- The fixed half of an elbow lock: a forearm-mounted tooth drops into it and holds the arm bent.
- Datum: elbow axis; x back, y up the upper arm, angles anticlockwise from x.
- Tooth: 2 mm thick, 6 mm wide, sliding radially. It can reach in to 21.5 mm radius and withdraw 5.5 mm. Its guide starts at 25.3 mm radius.
- The tooth points to 291.2° with the arm nearly straight and to 157.0° fully bent. Holding steps: 15° or finer.
- Two bearing bushes, 9.85 mm outside, enter from either side on the axis.
- The yoke offers M4 threads at (±8, 25.5) and has room up to y 33.
- End stops: straight, a 6 mm rubber bumper arrives at x 22.3, y -15.8, its flat face looking up, at 89.2°. Fully bent, a flat cage face arrives parallel to the tooth's line, 5 mm clockwise of it.
- Load: 4.7 N·m at the tooth.
- Greased; 60 a year.

At 23.5 mm radius, 4.7 N·m puts 200 N on one notch flank, again and again at the same edges. Wear matters more than strength, so I choose 42CrMo4, 4.76 mm thick. The outline is laser-cut, the eye reamed and the notches milled, all before hardening.

Twelve notches at 12.2° span the range exactly, with one at each end. They are 2.2 mm wide, so the 2 mm tooth drops in without hunting, and 3 mm deep from a 24.5 mm rim, which clears the tooth's guide by 0.8 mm. The land between two notches is still 2.6 mm at its root: 200 / (2.6 x 4.76) = 16 MPa in shear.

The 10 mm eye centres the sector on the bushes. The screw holes are 4.5 mm, so the screws clamp it without fighting that centre.

Two lugs belong to the same blank. One reaches 25 mm back to cover nearly all of the bumper's flat face; the other meets the cage.

The part in CadQuery (millimetres):

```python
"""Sector."""

import math
import cadquery as cq


def sin(angle):
    return math.sin(math.radians(angle))


def cos(angle):
    return math.cos(math.radians(angle))


def polar(radius, angle, about=(0, 0)):
    return about[0] + radius * cos(angle), about[1] + radius * sin(angle)


def heading(a, b):
    return math.degrees(math.atan2(b[1] - a[1], b[0] - a[0]))


FLEXION, FULL_FLEXION = 74, 135
CLEAR = {2.5: 2.9, 3: 3.4, 4: 4.5, 5: 5.3}
TAKE_UP = 0.4  # left free between the tang's top and the yoke
BRIDGE_Z = 33
BUSH_D = 10
SECTOR_T, SECTOR_RADIUS, LUG_RADIUS, TANG = 4.76, 24.5, 29.5, 16
SECTOR_SCREWS = ((-8, 25.5), (8, 25.5))
NOTCHES, NOTCH_WIDTH, NOTCH_ROOT = 12, 2.2, 21.5
NOTCH_PITCH = (FULL_FLEXION - FLEXION) / 5
EXTENSION = FULL_FLEXION - (NOTCHES - 1) * NOTCH_PITCH
LOCK_TILT = 22
NOTCH_ANGLES = [270 + LOCK_TILT - EXTENSION - k * NOTCH_PITCH for k in range(NOTCHES)]
CAGE_ROOF = 5
BUMPER_X = -15.5
BUMPER_LUG = 25  # the sector's lug reaches across the bumper's face


def belt(*discs):
    """A wire that runs anticlockwise round the discs (x, y, radius): radius 0 is a corner, a negative one a hollow."""
    lines = []
    for a, b in zip(discs, discs[1:] + discs[:1]):
        outward = heading(a, b) - math.degrees(math.acos((a[2] - b[2]) / math.dist(a[:2], b[:2])))
        lines.append((polar(a[2], outward, a), polar(b[2], outward, b)))
    outline = cq.Workplane("XY").moveTo(*lines[0][0])
    for (_, end), (onward, _) in zip(lines, lines[1:] + lines[:1]):
        outline = outline.lineTo(*end)
        if math.dist(end, onward) > 1e-6:
            outline = outline.tangentArcPoint(onward, relative=False)
    return outline.close()


def sector_blank():
    """The sector before its notches are cut: a tang, a lug that the lock cage meets at full flexion, and one for the bumper."""
    top = BRIDGE_Z - TAKE_UP
    beside_tang = cq.Workplane("XY").box(20, 40, SECTOR_T, centered=False).translate((TANG, -10, 0))
    tang = belt((TANG, -10, 0), (TANG - 2, top - 2, 2), (2 - TANG, top - 2, 2), (-TANG, 0, 0)).extrude(SECTOR_T)
    cage_lug = (
        belt((17, -CAGE_ROOF, 0), (17, -CAGE_ROOF - 9, 0), (LUG_RADIUS - 1.5, -CAGE_ROOF - 2.4, 1), (LUG_RADIUS - 0.5, -CAGE_ROOF - 0.5, 0.5))
        .extrude(SECTOR_T)
        .rotate((0, 0, 0), (0, 0, 1), NOTCH_ANGLES[-1])
    )
    bumper_lug = (
        belt((-BUMPER_X, 0, 0), (-BUMPER_X - 0.5, BUMPER_LUG - 0.5, 0.5), (11.5, BUMPER_LUG - 1, 1), (0, TANG - 1, 0))
        .extrude(SECTOR_T)
        .rotate((0, 0, 0), (0, 0, 1), 270 - EXTENSION)
    )
    return (
        cq.Workplane("XY")
        .circle(SECTOR_RADIUS)
        .extrude(SECTOR_T)
        .cut(beside_tang)
        .union(tang)
        .union(cage_lug)
        .union(bumper_lug)
        .pushPoints([(0, 0)])
        .circle(BUSH_D / 2)
        .pushPoints(SECTOR_SCREWS)
        .circle(CLEAR[4] / 2)
        .cutBlind(SECTOR_T)
    )


result = (
    sector_blank()
    .polarArray(NOTCH_ROOT + 4, NOTCH_ANGLES[0], -NOTCH_PITCH, NOTCHES, fill=False)
    .slot2D(8, NOTCH_WIDTH)
    .cutBlind(SECTOR_T)
)
```
